Each end of a rover's tilt shaft carries a camera pod. This piece joins them and covers the mechanism between. Depths run outward from its rim, which stands 0.5 mm off a fixed tube 64 mm across.

- The shaft is 14.96 mm across and ends at 21.5. A flat on its underside lies at 15.2.
- The pod is a cylinder 52 mm across, lying level and square to the shaft, its axis at 44.5. A 15 mm hole in its side takes the last 3 mm of the shaft. It has two M2.5 threads facing the shaft, 15 mm each side of it.
- Gears sweep a 53 mm circle to a depth of 11; a sensor at the opposite end needs less.
- A face seal, 56.5 by 61.5 mm, sits 2 mm deep in the rim.
- At one end a 5 mm stop pin stands 20 mm above the axis.
- Drive peak 0.5 N m; launch 20 N at the pod.
- One piece for both ends; six a year.

It starts as wide as the tube and narrows toward the pod: a 64 mm skirt, then a cone. I turn it from 6061, with skirt, recess and bore in one chucking so that the seal runs true to the shaft.

The recess is 54.4 mm wide and 11.7 deep, 0.7 mm clear of the gears both ways, and leaves a wall of about 1.3 mm under the cone. Beyond it the metal is solid round the shaft. There an M3 set screw bears on the flat, and at peak drive it holds 0.5 / 0.007 = 71 N. Its hole would start on a slope, so I mill a flat 5 mm wide there first.

A ball mill cuts the 52 mm saddle, which keeps the pod from turning about the shaft. Two countersunk screws pull it in from inside the recess, and their heads end up flush under the gears.

Every cone has the stop pin's hole, so one piece serves both ends.

The part in CadQuery (millimetres):

```python
"""Pod cone. Carries a pod in its saddle, and covers the gears or the encoder."""

import math
import cadquery as cq

PIN_PRESS = 0.02  # the undersize reamer for a pressed dowel
LEAD = 0.4  # lead-in chamfer
GAP = 0.5  # labyrinth gap
CLEAR = {2: 2.4, 2.5: 2.9, 3: 3.4, 4: 4.5}
SUNK_HEAD = 2.24  # times the thread, ISO 10642
SMALL_ID = 15
STOP_PIN = 5
HEAD_D = 64
HEAD_HALF = 45
TILT_STOP_R = 20
CONE_AT, CONE_SKIRT, CONE_L, CONE_TIP, CONE_ROOM, CONE_DEPTH = HEAD_HALF + GAP, 5.5, 30, 38, 54.4, 11.7
TILT_SEAL, TILT_SEAL_SEAT = (56.5, 61.5), 2  # a face seal in each cone's rim runs on the head tube's end
CONE_SET_AT, CONE_SET_SEAT, CONE_SCREWS, CONE_PIN_DEPTH = 15.2, 14, (-15, 15), 8.5
CONE_SPOT, CONE_SPOT_SEAT = 5, 25  # a flat under the cone, on which the set screw's drill starts square
RIM_CHAMFER = 0.3
POD_X = 90
POD_D = 52


def polar(r, angle):
    return r * math.cos(math.radians(angle)), r * math.sin(math.radians(angle))


def radial(angle, r, z):
    """A place on a round face about Z, looking outward."""
    return cq.Workplane(cq.Plane(origin=(*polar(r, angle), z), xDir=(0, 0, 1), normal=(*polar(1, angle), 0)))


def underside(z):
    """The plane at z, looking down."""
    return cq.Workplane(cq.Plane(origin=(0, 0, z), xDir=(1, 0, 0), normal=(0, 0, -1)))


def pod_cone_section():
    """Half section of the turned piece."""
    return cq.Workplane("XZ").polyline([
        (HEAD_D / 2 - RIM_CHAMFER, 0),
        (HEAD_D / 2, RIM_CHAMFER),
        (HEAD_D / 2, CONE_SKIRT),
        (CONE_TIP / 2, CONE_L),
        (SMALL_ID / 2, CONE_L),
        (SMALL_ID / 2, CONE_DEPTH + LEAD),
        (SMALL_ID / 2 + LEAD, CONE_DEPTH),
        (CONE_ROOM / 2, CONE_DEPTH),
        (TILT_SEAL[0] / 2, TILT_SEAL_SEAT),
        (TILT_SEAL[1] / 2, TILT_SEAL_SEAT),
        (TILT_SEAL[1] / 2, RIM_CHAMFER),
        (TILT_SEAL[1] / 2 + RIM_CHAMFER, 0),
    ]).close()


cone = pod_cone_section().revolve(360, (0, 0, 0), (0, 1, 0))

cone = (
    cone.copyWorkplane(radial(0, HEAD_D, POD_X - CONE_AT))
    .circle(POD_D / 2)
    .cutBlind(-2 * HEAD_D)
)

cone = (
    cone.copyWorkplane(underside(CONE_DEPTH))
    .pushPoints([(x, 0) for x in CONE_SCREWS])
    .cskHole(CLEAR[2.5], SUNK_HEAD * 2.5, 90, depth=CONE_L)
)
cone = (
    cone.copyWorkplane(underside(CONE_DEPTH))
    .pushPoints([(0, -TILT_STOP_R)])
    .hole(STOP_PIN - PIN_PRESS, CONE_PIN_DEPTH + 0.5)
)

cone = (
    cone.copyWorkplane(radial(-90, CONE_SPOT_SEAT, CONE_SET_AT))
    .center(CONE_SPOT / 2, 0)
    .slot2D(2 * CONE_SPOT, CONE_SPOT)
    .cutBlind(HEAD_D)
)
cone = (
    cone.copyWorkplane(radial(-90, HEAD_D, CONE_SET_AT))
    .pushPoints([(0, 0)])
    .cboreHole(3, 4, HEAD_D - CONE_SET_SEAT, depth=HEAD_D)
)

result = cone
```
